Under the nose of a household floor robot, a swivelling fork holds this roller on a fixed 2 mm steel pin, 8 mm above the floor. From the pin's middle, the fork's cheeks stand 7.3 mm to each side, its roof is 10 mm up, and the head of its stem, under that roof, comes within 8.8 mm of the pin's axis. It rolls at 0.3 m/s on tile and wood among grit and hair, swivels at every turn, and carries up to 5 N when the robot brakes; 100,000 are needed a year.

The pin's height fixes the radius at 8 mm, which leaves 0.8 mm to the stem's head. At 0.3 m/s the roller turns at about 360 rpm.

PA6 runs dry on a steel pin and wears well. The bore is 2.2 mm and as long as the roller, 14 mm, so the pressure is only 5/(2 × 14) = 0.18 MPa. The width leaves 0.3 mm to each cheek.

The tread is crowned, 8 mm radius in the middle and 7 mm at the edges. It touches the floor on a short patch and scrubs less as the fork swivels than a straight cylinder would.

A solid 16 mm nylon slug would sink and cool slowly in the mould. I core both sides with a ring 6 mm deep, which leaves a 2 mm web, a hub of 5 mm and a rim 1.3 mm thick at its edge.

The part in CadQuery (millimetres):

```python
"""Caster roller. The origin is the pin's middle, and z runs along the pin, which lies level in the robot."""

import math
import cadquery as cq

ROLLER_R = 8
ROLLER_W = 14

half = ROLLER_W / 2
narrowing = (half - 1) * math.tan(math.radians(2))

result = (
    cq.Workplane("XZ")
    .moveTo(2.2 / 2, -half)
    .lineTo(5 / 2, -half)
    .lineTo(5 / 2 + narrowing, -1)
    .lineTo(11.4 / 2 - narrowing, -1)
    .lineTo(11.4 / 2, -half)
    .lineTo(ROLLER_R - 1, -half)
    .threePointArc((ROLLER_R, 0), (ROLLER_R - 1, half))
    .lineTo(11.4 / 2, half)
    .lineTo(11.4 / 2 - narrowing, 1)
    .lineTo(5 / 2 + narrowing, 1)
    .lineTo(5 / 2, half)
    .lineTo(2.2 / 2, half)
    .close()
    .revolve(360, (0, 0, 0), (0, 1, 0))
)
```
